This piece ends a tie tube and lets a turnbuckle pull on it. The tube is 30 mm square outside with 6 mm corners, 22 mm square inside, and 389 mm² in section. From the tube's end face, the turnbuckle's M20 right-hand boss begins 68 mm out and is 30 mm long, with a 10 mm lock nut on the near side. The joint to the tube is permanent and must be as strong as the tube. The tie carries 25 kN, applied afresh at each lift, and the slack is taken up here once at assembly. The yearly need is 200.

The joint has to be a weld all round the tube, so the stud needs a weldable steel and a collar wide enough for the fillet. The tube's corners reach 18.7 mm from the axis. A 48 mm collar would leave 5.3 mm there, room for a 5 mm fillet. Its 3.5 mm throat round a 110 mm perimeter makes 385 mm², practically the tube's own section. That does not make it as strong: a fillet in S355 is good for about 250 MPa on its throat, or 96 kN here, while the tube, of the same steel, yields at 138 kN. Such a weld would carry the 25 kN but fall 30% short of the tube. So the collar is 54 mm, which leaves 8.3 mm at the corners and gives room for a 7.5 mm fillet: 5.3 mm of throat, 583 mm² and 146 kN, more than the tube itself.

The M20 thread has 245 mm² of stress area, or 102 MPa at 25 kN, which S355 carries easily as a steady load. But the load comes afresh at each lift, and a thread in tension is rated for a range of 50 MPa over two million cycles. With a safety factor of 1.35 on that stress, it bears 102 MPa about 95,000 times, so the stud must be renewed, together with the tube it is welded to, before it has seen that many full loads. The thread is 105 mm long: it passes right through the boss and leaves about 48 mm between nut and collar for adjustment. A spigot of 21.5 x 30 mm centres the stud in the tube for welding. Everything is round, so it is turned from bar.

CAD program (build123d, mm):

```python
"""Brace stud."""

from build123d import *

LEAD = 1  # lead-in chamfer
STUD_D, STUD_THREAD_L, STUD_SPIGOT = 20, 105, (21.5, 30)
STUD_COLLAR = (54, 10)  # diameter, thickness: room for a 7.5 mm fillet round the tube's corners
ON = (Align.CENTER, Align.CENTER, Align.MIN)
UNDER = (Align.CENTER, Align.CENTER, Align.MAX)

with BuildPart() as stud:
    Cylinder(STUD_SPIGOT[0] / 2, STUD_SPIGOT[1], align=ON)
    Cylinder(STUD_COLLAR[0] / 2, STUD_COLLAR[1], align=UNDER)
    Cylinder(STUD_D / 2, STUD_COLLAR[1] + STUD_THREAD_L, align=UNDER)  # M20
    chamfer(stud.edges().sort_by(Axis.Z)[-1], LEAD)
    chamfer(stud.edges().sort_by(Axis.Z)[0], 2 * LEAD)

result = stud.part
```
